This is one of two parallel plates that make the forearm of a toy digger. Distances run along the plate from its main 2 mm rod, with the bucket ahead.
- A second 2 mm rod, 24 mm behind, takes the ram.
- The bucket's top plate, 2.5 mm thick, lies in line with the forearm. Its rear edge is at 64.5 mm. A notch 6 mm deep straddles this part, and a 0.7 mm barb in it has its ledge 3.3 mm in from the edge.
- The bucket must click on without tools and come off again.
- Two cross members with tongues of 8.4 × 2.5 mm join the pair by screws with 6 mm heads.
- The boom, 14.5 mm wide, runs 0.3 mm outside. The forearm folds to 49° from it.
- Blocked by hand, each plate carries up to 0.35 N·m.
- Quantity: 40,000 a year.

The bucket's end sets the shape. A fork 2.6 mm wide and 16 mm deep slides over the 2.5 mm top plate. A 2.5 mm bridge crosses it 3.5 mm from the root, and the barb snaps into the window behind. The bridge also meets the notch's floor, so the bucket can't go in further.

The plate is laser-cut from 2.5 mm plywood, 113 × 14 mm, with 2.3 mm rod holes. Slots of 8.7 × 2.8 mm at 16.5 and 48 mm take the cross members. The first can't sit much closer to the rod: at 49° its screw is 16.5 × sin 49° = 12.5 mm from the boom's centre line, which leaves 2.2 mm between the head and the boom.

The prongs are the weak spot. Each is 5.7 mm high, and if all of the 0.35 N·m passes through the fork, a prong sees about 26 MPa at the bridge. That needs a test.

The model, in CadQuery:

```python
"""Dipper side."""

import cadquery as cq

PLY = 2.5  # basswood model plywood
PLAY = 0.3  # of a tab in its slot, and of a rod in its hole
SLOT_W = PLY + PLAY
SCREW_TAB = 8.4  # a tab that is slit for a screw
ROD_D = 2
PIVOT_D = ROD_D + PLAY
DIPPER_TAIL, DIPPER_END, DIPPER_L, DIPPER_W, DIPPER_R = 24, 8.5, 80.5, 14, 4.5
SPACERS_AT = (16.5, 48)
FORK_ROOT, FORK_LEAD = 64.5, 0.6
FORK_PLAY = 0.1  # the bucket's top wall slides in; the fork is cut to each batch's measured sheet
FORK_W = PLY + FORK_PLAY
WINDOW_L, BRIDGE_L = 3.5, 2.5  # a bridge across each fork leaves a window at its root

top = -DIPPER_TAIL - DIPPER_END
fork_floor = FORK_ROOT + WINDOW_L + BRIDGE_L

side = (
    cq.Workplane("XY")
    .moveTo((top + DIPPER_L) / 2, 0)
    .rect(DIPPER_L - top, DIPPER_W)
    .extrude(PLY)
    .edges("|Z")
    .fillet(DIPPER_R)
)

# the open fork, with a lead-in at its mouth
fork = (
    cq.Workplane("XY")
    .polyline([
        (fork_floor, -FORK_W / 2),
        (DIPPER_L - FORK_LEAD, -FORK_W / 2),
        (DIPPER_L, -FORK_W / 2 - FORK_LEAD),
        (DIPPER_L, FORK_W / 2 + FORK_LEAD),
        (DIPPER_L - FORK_LEAD, FORK_W / 2),
        (fork_floor, FORK_W / 2),
    ])
    .close()
    .extrude(PLY)
)
window = (
    cq.Workplane("XY")
    .moveTo(FORK_ROOT + WINDOW_L / 2, 0)
    .rect(WINDOW_L, FORK_W)
    .extrude(PLY)
)
pivots = (
    cq.Workplane("XY")
    .pushPoints([(0, 0), (-DIPPER_TAIL, 0)])
    .circle(PIVOT_D / 2)
    .extrude(PLY)
)
slots = (
    cq.Workplane("XY")
    .pushPoints([(x, 0) for x in SPACERS_AT])
    .rect(SCREW_TAB + PLAY, SLOT_W)
    .extrude(PLY)
)

result = side.cut(fork).cut(window).cut(pivots).cut(slots)
```
